- A straight guide that keeps a sliding block from turning about its two piston rods. Datum: deck surface, at mid-stroke.
- Block: 200 mm long, moves 103.7 mm each way. The groove in its underside is 50 mm wide, with its roof at 89.9 mm.
- Supports: two 40 mm round posts, 65 mm high, 280 mm either side of mid-stroke, each with a 13.5 mm hole down its middle and a threaded hole in the deck below.
- A rack on the block pushes sideways with up to 3.3 kN and slews it with up to 1.26 kN m. The worst place is the end of the working stroke, where the block's inner end bears harder.
- Speed up to 320 mm/s, greased through the block.
- Nothing may stand above the groove's roof in the block's path.
- Ten needed yearly.

Bright C45 flat bar is already close to size, so it is sawn to length, ground and drilled; nothing needs forming.

It is ground to 49.9 mm wide and 24.8 mm thick, which gives 0.1 mm of play in the groove's width and 0.1 mm under its roof. At the end of the working stroke the block's inner end presses near mid-span with 1,260 / 0.2 + 3,300 / 2 = 7.9 kN, and its outer end presses the other way with 4.7 kN. Without help from the rods, that bends the bar with about 930 N m, or 90 MPa, and by about 0.4 mm. Standing the wide way across the push is what keeps that small.

A 13.5 mm hole over each post takes an M12 screw down into the deck. The screw heads sit on top, which is allowed: the block's end stops 204 mm from the middle, and the heads begin at 271 mm. At 630 mm long, the bar runs 35 mm past each hole.

The model, in FreeCAD:

```python
"""Slide bar. z = 0 is its underside, 65 mm above the deck; x = 0 is mid-stroke."""

import FreeCAD as App
import Part
from FreeCAD import Vector

CLEAR = {4: 4.5, 5: 5.5, 6: 6.6, 8: 9, 10: 11, 12: 13.5, 16: 17.5, 24: 26}
RUN = 0.1
BAR_L = 630
BAR_W = 50
BAR_T = 25
BAR_POSTS = 560


def hole(shape, places, d, depth):
    drills = [Part.makeCylinder(d / 2, depth, Vector(x, y, z - depth)) for x, y, z in places]
    return shape.cut(drills)


width = BAR_W - RUN
bar = Part.makeBox(BAR_L, width, BAR_T - 2 * RUN, Vector(-BAR_L / 2, -width / 2, 0))
bar = hole(bar, [(i * BAR_POSTS / 2, 0, BAR_T) for i in (-1, 1)], CLEAR[12], BAR_T)

result = bar
Part.show(result)
```
